- A window for the white navigation lamp in the end of a drone's motor pod.
- It sits in a recess with round ends, 30.4 x 11.4 mm. The recess has a flat floor, 3 mm behind the crown of the pod's end face.
- That face is bowed along the recess's length, with a radius of 50 mm, so the recess grows shallow toward its ends.
- Behind the floor is an opening of 26 x 8 mm, also with round ends, on the same centre. The lamp's board lies 2 mm behind the floor.
- The joint must keep out jets of water. Outdoors, in sun, -10 to 40 °C.
- No load beyond water and handling.
- Four pods to an aircraft: 1,200 a year.

Light must pass and water must not. Clear acrylic stands sunlight, and a laser cuts it with a smooth edge, so a flat piece needs no tool.

The lens is a 30 x 11 mm oblong with fully round ends. That leaves 0.2 mm of play all round, which adhesive fills. It overlaps the opening by 2 mm at the ends and 1.5 mm along the flanks, and the glue seals on that ledge.

At 3 mm thick its face is flush with the crown of the pod. A curved lens would follow the bow to the ends, but would have to be moulded or milled. I accept a flat face that stands about 2.3 mm proud at its tips, where the pod curves away. That also lets some light out sideways.

CAD program (build123d, mm):

```python
"""Lamp lens."""

from math import acos, sin, tan
from build123d import *

LENS = (30, 11)
LENS_T = 3


def outline(points):
    """A face from corners (x, y) or (x, y, radius)."""
    ends, edges = [], []
    for a, b, c in zip([points[-1], *points[:-1]], points, [*points[1:], points[0]]):
        corner, r = Vector(*b[:2]), b[2] if len(b) > 2 else 0
        u, v = (Vector(*a[:2]) - corner).normalized(), (Vector(*c[:2]) - corner).normalized()
        half = acos(max(-1, min(1, u.dot(v)))) / 2
        ends.append((corner + u * (r / tan(half)), corner + (u + v).normalized() * (r / sin(half) - r), corner + v * (r / tan(half))) if r else (corner,))
    for here, then in zip(ends, [*ends[1:], ends[0]]):
        if len(here) == 3:
            edges.append(Edge.make_three_point_arc(*here))
        if (then[0] - here[-1]).length > 1e-5:
            edges.append(Edge.make_line(here[-1], then[0]))
    face = Face(Wire(edges))
    return face if face.normal_at().Z > 0 else -face


def oblong(x0, x1, y0, y1, r=0):
    return [(x0, y0, r), (x1, y0, r), (x1, y1, r), (x0, y1, r)]


def prism(points, z0, z1, plane=Plane.XY):
    return Solid.extrude(plane.offset(z0) * outline(points), plane.z_dir * (z1 - z0))


def slot(x, y, length, width):
    return oblong(x - length / 2, x + length / 2, y - width / 2, y + width / 2, width / 2)


with BuildPart() as lens:
    add(prism(slot(0, 0, *LENS), 0, LENS_T))

result = lens.part
```
